Behind its scrubbing brush, a floor robot drags a squeegee. This part is the rear wiper, which holds the water back so that it can be sucked up.

Heights are from the centre of the groove that holds it.
- The holder is a straight channel 464 mm long, closed by a removable cap at each end. Its groove is 4.8 mm round, with a 2.7 mm slot leading down to the channel's underside, 5 mm below. Under the channel, 6.5 mm in from each end, a fin on the cap reaches down to the floor and closes the room ahead of the wiper, up to its front face.
- The floor is 21 mm below when the tool touches down.
- The wiper is pressed down with about 10 N over its length, and must follow uneven tiles and joints.
- It meets water, detergent, grease and grit.
- It wears, and must be quick to change.
- 2,000 a year for new machines, plus spares.

One constant section does everything here, so the blade is extruded in NBR, which stands grease and detergent, and cut to length.

A 4.5 mm bead runs along the top and slides into the groove from one end with 0.3 mm of play. No screw or clamp strip is needed: the end caps keep it in. At 463.8 mm it leaves 0.1 mm at each cap, so it can't creep along the groove. Down at the floor, the caps' fins hold the water in at the ends. When the tip bends back, a wedge up to 4 mm wide opens beside each fin, and water that the suction doesn't catch can slip out there.

The blade is 2.5 mm thick and reaches 21 mm below the bead's centre, of which 16 mm hangs free. With a friction of 0.6, the floor drags it with 10 × 0.6 / 464 = 0.013 N/mm. For rubber of about 5 MPa modulus, that alone bends its tip back by 2.7 mm, and the floor's upward push on the bent tip makes it roughly 4 mm. It wipes with one corner and can still follow a joint.

The section is symmetrical. When that corner is worn, the blade is turned end for end and wipes with the other.

CAD program (build123d, mm):

```python
"""Rear blade."""

from build123d import *

LIFT = 28
SQUEEGEE_LENGTH = 464
BLADE = 2.5
BLADE_LENGTH = SQUEEGEE_LENGTH - 0.2
BEAD = 4.5
BEAD_Z = 49


def keyhole(bead, web, drop):
    with BuildSketch() as section:
        Circle(bead / 2)
        Rectangle(web, drop, align=(Align.CENTER, Align.MAX))
    return section.face()


def blade_section():
    """x is its thickness, y the height over the floor while the tool is raised by LIFT. The groove's centre lies at y = BEAD_Z."""
    return Pos(0, BEAD_Z) * keyhole(BEAD, BLADE, BEAD_Z - LIFT)


with BuildPart() as blade:
    extrude(blade_section(), BLADE_LENGTH / 2, both=True)

result = blade.part
```
